The forearm of a block-laying robot needs a light, stiff member between two turned end fittings.

- The fittings' shoulders are 608 mm apart and 160 mm in diameter.
- From each shoulder a stub 151.8 mm in diameter reaches 44 mm inward. It has four radial 8 mm holes, 22 mm from the shoulder, at 45° and every 90° on.
- Two hose clamps stand on the outside at 0°. Their M5 screws are 48 and 64 mm from each end.
- Bending: 700 N m at the elbow end. Torsion: 100 N m.
- The fittings are aluminium.
- Splashing water must not get in.
- 40 a year.

Bending and torsion in every direction call for a round tube. I use 6061-T6, 160 mm outside to run flush with the shoulders, with a 5 mm wall. It is sawn to 608 mm.

Drawn tube isn't round enough to glue a stub in, so both ends are bored to 152 mm, 45 mm deep. That leaves 0.1 mm all round for adhesive and 1 mm beyond the stub's end.

The bored ends, with 4 mm of wall, are the weakest section: 700 N m over 74,600 mm³ makes 9.4 MPa, before the holes. Stiffness matters more. Even if the full moment acted along the whole length, the tube would bend by less than 0.3 mm.

Four reamed 8 mm holes at each end take solid pins, which fix the angle and close the holes against water. Four M5 threads hold the clamps. They run right through the wall, so the screws go in with threadlocker, which also seals the threads against water.

CAD program (CadQuery, mm):

```python
"""Forearm tube."""

import cadquery as cq

LEAD = 0.8  # lead-in chamfer of bores and spigots
FOREARM = 930
ELBOW_NECK = 160
WRIST_BRANCH = 98
FORE_TUBE = 160
TUBE_WALL = 5
COLLAR = 22
LAP = 44
LAP_WALL = 4
LAP_PINS, LAP_PIN = 4, (8, 14)  # solid pins, pressed into reamed holes wet with the lap's adhesive, clock each lap and shut their holes; flush and painted over
ADAPTOR_OUT = 42
FORE_TUBE_L = FOREARM - ELBOW_NECK - ADAPTOR_OUT - WRIST_BRANCH - COLLAR
CLAMP_W = 36
CLAMP_SCREWS = (30, 46)

d = FORE_TUBE
length = FORE_TUBE_L

bore, raw, deep = d - 2 * LAP_WALL, d - 2 * TUBE_WALL, LAP + 1
tube = (
    cq.Workplane("XZ")
    .polyline([
        (d / 2, 0),
        (d / 2, length),
        (bore / 2 + LEAD, length),
        (bore / 2, length - LEAD),
        (bore / 2, length - deep),
        (raw / 2, length - deep),
        (raw / 2, deep),
        (bore / 2, deep),
        (bore / 2, LEAD),
        (bore / 2 + LEAD, 0),
    ])
    .close()
    .revolve(360, (0, 0, 0), (0, 1, 0))
)

# Where the screws of the two hose clamps stand, on the tube's +x side
clamp_z = [CLAMP_W / 2 + z for z in CLAMP_SCREWS]
clamp_z += [length - z for z in clamp_z]
clamp_holes = cq.Workplane("YZ").pushPoints([(0, z) for z in clamp_z]).circle(5 / 2).extrude(d)
tube = tube.cut(clamp_holes)

# Pin holes of both laps, half a step off the x axis
pin_holes = (
    cq.Workplane("YZ")
    .pushPoints([(0, LAP / 2), (0, length - LAP / 2)])
    .circle(LAP_PIN[0] / 2)
    .extrude(d)
)
for k in range(LAP_PINS):
    tube = tube.cut(pin_holes.rotate((0, 0, 0), (0, 0, 1), (k + 0.5) * 360 / LAP_PINS))

result = tube
```
